The floor of a pool robot's filter basket must open to drop up to 25 N of wet dirt, and water enters through it. From the floor below the rear axle (x forward, z up), the basket's underside is at z 34, with an opening from x 83 to 145 and y ±105. Hinge pins of 4 mm stand in basket eyes at x 74, z 30.2, inward from y ±110.3. At the front a ledge 24 mm wide has its upper side at z 45 and its edge at x 161.7. Below, the robot's intake neck ends at z 31; its bore is 38 x 160 mm round x 110, its walls 2.5 mm. A rubber flap needs three 4 mm plug holes at x 95.5, y 0 and ±55, in a 2.5 mm wall. The door opens 90 degrees and is used weekly in pool water; 30,000 a year.

A door with a sprung catch, opened weekly in chlorinated water, suits PP: it bends often without cracking and takes no harm from the water.

- The plate is 2.9 mm thick and fills the gap under the basket.
- A neck rises to z 58 and carries the flap on its top, round an opening of 27 x 158 mm. The first dirt settles round the neck, below the flap, but that room holds under 0.2 litres. 25 N of wet dirt fills over a litre, so a full load lies on the flap too; whether the incoming water still lifts the flap then is to be tested.
- A 4 mm skirt underneath surrounds the robot's intake neck, so little water bypasses it.
- The catch is a 22 mm wide tongue that hooks 1.2 mm over the ledge. At 1.8 mm thick and 11 mm long it would strain 1.5 x 1.8 x 1.2 / 11², under 3%, if its root were rigid. It hangs on two bridges 3 mm wide, which bend with it and are still to be tested.
- Heels beside the hinge stop the door at 90 degrees.

The holes for the pins are 4.2 mm, so the door turns freely. Two pins on slides form them in the mould.

The model, in FreeCAD:

```python
"""Basket door."""

import math

import FreeCAD as App
import Part
from FreeCAD import Vector

WALL = 2.5
HINGE_PIN = 4
INTAKE = (91, 129, 80)  # rear x, front x, half width
BASKET = (66, 162, 122)
BASKET_LOW = 34
DOOR_Z = 31
DOOR_HALF = 110
CATCH_Z = 45
NECK_TOP = 58
EYE_W = 5
PLUG = 4
RIGHT, LEFT = -1, 1
SIDES = (RIGHT, LEFT)


def tan(degrees):
    return math.tan(math.radians(degrees))


def outline(rect, inset, z):
    """A rectangle (x0, x1, y0, y1, corner radius) at height z, moved inward by inset."""
    x0, x1, y0, y1, r = rect
    x0, x1, y0, y1, r = x0 + inset, x1 - inset, y0 + inset, y1 - inset, r - inset
    c = r * (1 - math.sqrt(0.5))

    def line(a, b):
        return Part.LineSegment(Vector(*a, z), Vector(*b, z)).toShape()

    def arc(a, b, d):
        return Part.Arc(Vector(*a, z), Vector(*b, z), Vector(*d, z)).toShape()

    return Part.Wire([
        line((x0 + r, y0), (x1 - r, y0)),
        arc((x1 - r, y0), (x1 - c, y0 + c), (x1, y0 + r)),
        line((x1, y0 + r), (x1, y1 - r)),
        arc((x1, y1 - r), (x1 - c, y1 - c), (x1 - r, y1)),
        line((x1 - r, y1), (x0 + r, y1)),
        arc((x0 + r, y1), (x0 + c, y1 - c), (x0, y1 - r)),
        line((x0, y1 - r), (x0, y0 + r)),
        arc((x0, y0 + r), (x0 + c, y0 + c), (x0 + r, y0)),
    ])


def prism(rect, z0, z1, draft=1.0, inset=0.0):
    """An outline at z0, drawn to z1 and narrowing on its way by the draft."""
    if not draft:
        return Part.Face(outline(rect, inset, z0)).extrude(Vector(0, 0, z1 - z0))
    return Part.makeLoft([outline(rect, inset, z0), outline(rect, inset + abs(z1 - z0) * tan(draft), z1)], True, True)


def slab(profile, y0, y1):
    """A side profile of (x, z), drawn across from y0 to y1."""
    points = [Vector(x, y0, z) for x, z in profile]
    return Part.Face(Part.makePolygon(points + points[:1])).extrude(Vector(0, y1 - y0, 0))


def block(x0, x1, y0, y1, z0, z1):
    return Part.makeBox(x1 - x0, y1 - y0, z1 - z0, Vector(x0, y0, z0))


def pin(x, z, d, y0, y1):
    """A round of diameter d, lying across from y0 to y1."""
    return Part.makeCylinder(d / 2, abs(y1 - y0), Vector(x, max(y0, y1), z), Vector(0, -1, 0))


DOOR_AXIS = (BASKET[0] + 8, DOOR_Z - 0.8)


def flap_plugs():
    return [(INTAKE[0] + 4.5, y) for y in (-55, 0, 55)]


def neck(t=0.0):
    return prism((INTAKE[0], INTAKE[1], -INTAKE[2], INTAKE[2], 3), DOOR_Z - t, NECK_TOP - t, 1, t - WALL)


def make_basket_door():
    (x, z), top, front = DOOR_AXIS, BASKET_LOW - 0.1, BASKET[1] - 1.6
    arm = front + 1.5
    plate = prism((x, front - 0.4, -DOOR_HALF, DOOR_HALF, 1), DOOR_Z, top, 0)
    slot = (INTAKE[0], INTAKE[1], -INTAKE[2], INTAKE[2], 3)
    # a skirt round the chassis's neck, onto which the suction pulls the door
    skirt = prism(slot, DOOR_Z, DOOR_Z - 4, 1, -4.8).cut(prism(slot, DOOR_Z, DOOR_Z - 4, -3, -2.9))
    eyes = [pin(x, z, 7.2, side * DOOR_HALF, side * (DOOR_HALF - EYE_W - 2)) for side in SIDES]
    # heels that stop it open
    heel = [(x - 3.75, DOOR_Z), (x - 3.68, z - 7), (x - 1.3, z - 7), (x + 1, DOOR_Z)]
    heels = [slab(heel, side * DOOR_HALF, side * (DOOR_HALF - 16)) for side in SIDES]
    # sprung catch
    catch = slab([
        (front - 4, DOOR_Z),
        (arm + 1.8, DOOR_Z),
        (arm + 1.4, CATCH_Z + 4.5),
        (arm + 0.1, CATCH_Z + 4.5),
        (front + 0.1, CATCH_Z + 1),
        (front + 0.1, CATCH_Z + 0.1),
        (arm, CATCH_Z + 0.1),
        (arm, top),
        (front - 4, top),
    ], -11, 11)
    door = plate.multiFuse([neck(), skirt, *eyes, *heels, catch]).removeSplitter()

    cuts = [
        neck(WALL),
        block(front - 0.4, arm, -8, 8, DOOR_Z, top),
        block(front - 0.4, arm, -11, -8, CATCH_Z, CATCH_Z + 8),
        block(front - 0.4, arm, 8, 11, CATCH_Z, CATCH_Z + 8),
        prism((INTAKE[0] + 10, INTAKE[1] - 1, 1 - INTAKE[2], INTAKE[2] - 1, 3), NECK_TOP - 4, NECK_TOP + 1, 0),
    ]
    cuts += [Part.makeCylinder((PLUG + 0.2) / 2, 5, Vector(u, v, NECK_TOP - 4)) for u, v in flap_plugs()]
    cuts += [pin(x, z, HINGE_PIN + 0.2, side * DOOR_HALF, side * (DOOR_HALF - EYE_W)) for side in SIDES]
    for tool in cuts:
        door = door.cut(tool)
    return door.removeSplitter()


result = make_basket_door()
Part.show(result)
```
